- What it does: shields an oil temperature probe and its lead on the flat side of a prosthetic knee's damper, against knocks in assembly, grit and stray cables.
- Probe: 6 mm across, 2.4 mm high, bonded to the face. Take its centre as the datum.
- Lead: 2.5 mm, runs straight down from the probe and leaves the cover at its lower end, about 30 mm below.
- A bleed screw with a 6 mm washer sits 22 mm above the datum and 2 mm to the front. It must stay free for a key.
- The flat face ends 8 mm behind the datum and 34 mm below it.
- The shin's wall stands 12 mm off the face toward the front, but slopes in toward the rear: 7 mm behind the datum and 20 mm below it, it comes within 5 mm of the face as the damper rocks beside it.
- No screws may enter the damper here, since oil ways lie behind the face.
- Oil film, water, up to 80 °C. 1,000 a year.

No screw may enter the face, so the cover is a light shell with a flat rim that is bonded on. Polyamide 6 stands oil and 80 °C, and at this size it moulds easily.

The shell is 13 mm wide and 47 mm long, with walls of 1.2 mm. It reaches from 30 mm below the probe to 17 mm above it, which leaves 2 mm to the bleed screw's washer. At 4.5 mm high it has 3.3 mm inside, enough for the 2.4 mm probe and the 2.5 mm lead, but its bevelled rear edge clears the sloping shin wall by only about 1 mm, so the cover must not grow higher or further to the rear.

The lead leaves through a notch in the lower end, 3.4 mm wide at the rim and 3 mm high. The notch is open at the rim, so the cover drops over a lead already in place, and the mould needs no slide. The sides have draft, and the top edge is bevelled. A shallow dip crosses the top and leaves 0.8 mm of wall there.

The part in FreeCAD (millimetres):

```python
"""Side cover. Shields the oil temperature probe and its lead.

The probe's centre, the datum, is at x = 19, y = 66. x runs to the rear, y up the damper and z out from its face, with the rim on z = 0.
"""

import math
import FreeCAD as App
import Part
from FreeCAD import Vector

X, Y, Z = Vector(1, 0, 0), Vector(0, 1, 0), Vector(0, 0, 1)
BODY_REAR = 32
SIDE_COVER = [(13, 36, 2), (26, 36, 2), (26, 70, 8), (21, 83, 3), (13, 83, 3)]
SIDE_COVER_H = 4.5
SIDE_COVER_WALL = 1.2
PROBE_X = 19
SIDE_COVER_DIP = [(67, SIDE_COVER_H), (68, SIDE_COVER_H - 0.4), (76, SIDE_COVER_H - 0.4), (77, SIDE_COVER_H)]


def ring(points, z):
    """The closed wire at height z through corners (x, y, radius)."""
    spots, runs = [Vector(p[0], p[1], z) for p in points], []
    for k, (p, here) in enumerate(zip(points, spots)):
        a = (spots[k - 1] - here).normalize()
        b = (spots[(k + 1) % len(spots)] - here).normalize()
        half = math.acos(a.dot(b)) / 2
        reach = p[2] / math.tan(half)
        middle = here + (a + b).normalize() * (p[2] / math.sin(half) - p[2])
        runs.append([here + a * reach, middle, here + b * reach])
    edges = []
    for run, after in zip(runs, runs[1:] + runs[:1]):
        edges.append(Part.Arc(*run).toShape())
        edges.append(Part.LineSegment(run[-1], after[0]).toShape())
    return Part.Wire(edges)


def outline(points):
    return Part.Face(Part.makePolygon(points + points[:1]))


def grown(points, by):
    """The same corners, counterclockwise and convex, moved outward by a distance."""
    spots = [Vector(p[0], p[1], 0) for p in points]
    out = []
    for k, (p, here) in enumerate(zip(points, spots)):
        a = (here - spots[k - 1]).normalize()
        b = (spots[(k + 1) % len(spots)] - here).normalize()
        moved = here + (a + b).cross(Z) * (by / (1 + a.dot(b)))
        out.append((moved.x, moved.y, p[2] + by))
    return out


def stacked(points, steps):
    """A solid through copies of an outline: steps of (height, growth), for draft and bevels."""
    return Part.makeLoft([ring(grown(points, by), at) for at, by in steps], True, True)


def side_cover_notch():
    notch = [(PROBE_X - 1.7, 0), (PROBE_X + 1.7, 0), (PROBE_X + 1.5, 3), (PROBE_X - 1.5, 3)]
    y = SIDE_COVER[0][1] - 2
    return outline([Vector(x, y, z) for x, z in notch]).extrude(Y * 5)


cover = stacked(SIDE_COVER, [(0, 0), (SIDE_COVER_H - 1, -0.2), (SIDE_COVER_H, -1)])
cover = cover.cut(stacked(SIDE_COVER, [(0, -SIDE_COVER_WALL), (SIDE_COVER_H - SIDE_COVER_WALL, -SIDE_COVER_WALL - 0.3)]))
cover = cover.cut(outline([Vector(0, y, z) for y, z in SIDE_COVER_DIP]).extrude(X * BODY_REAR))
cover = cover.cut(side_cover_notch())

result = cover
Part.show(result)
```
